A wafer-centring station slides on its base plate for fine positioning before it is clamped. This part holds the screw that pushes the station's housing rearward at one front corner.

- It stands on the flat top of the 10 mm thick aluminium base plate.
- It carries an M5 x 25 push screw, running front to rear. The screw meets the front edge of the housing's floor 5 mm above the plate, at half the floor's thickness.
- The screw sets the housing within ±1.5 mm of its middle, and a 2.5 mm thick nut on the front side locks it.
- Load: about 13.8 kg slides on the plate. At a friction of 0.3 that takes 13.8 x 9.81 x 0.3 = 41 N, possibly all on one screw.
- Room: from 4 to 30 mm ahead of the floor's edge.
- Cleanroom; adjusted by hand at installation.
- 300 a year.

The block only has to hold a thread square to the floor's edge, so it is a plain 30 x 10 x 10 mm bar, milled all over.

The M5 thread runs through the middle at half height, which puts the push screw 5 mm above the plate. It is 10 mm long, about 12 turns, and one turn moves the housing 0.8 mm. The flat front face seats the lock nut.

Two 5.5 mm holes, 20 mm apart, take M5 screws down into the base plate. They lie either side of the push thread with 4.75 mm of metal between, so the screws don't meet. The push tips the block with only 41 x 5 = 205 N·mm, which the two screws hold easily.

Stainless 303 cuts freely and needs no coating that a turning screw could wear off in a cleanroom. It is tumbled to take off burrs, then passivated.

The part in CadQuery (millimetres):

```python
"""Adjuster block."""

import cadquery as cq

CLEAR = {2: 2.4, 2.5: 2.9, 3: 3.4, 4: 4.5, 5: 5.5}
ADJUSTER_L = 30
ADJUSTER_BAR = 10
ADJUSTER_PITCH = 20


result = (
    cq.Workplane("XY")
    .box(ADJUSTER_L, ADJUSTER_BAR, ADJUSTER_BAR, centered=(True, True, False))
    .faces(">Z")
    .workplane(origin=(0, 0, ADJUSTER_BAR))
    .rarray(ADJUSTER_PITCH, 1, 2, 1)
    .hole(CLEAR[5])
    .faces("<Y")
    .workplane(origin=(0, -ADJUSTER_BAR / 2, ADJUSTER_BAR / 2))
    .hole(5)  # M5
)
```
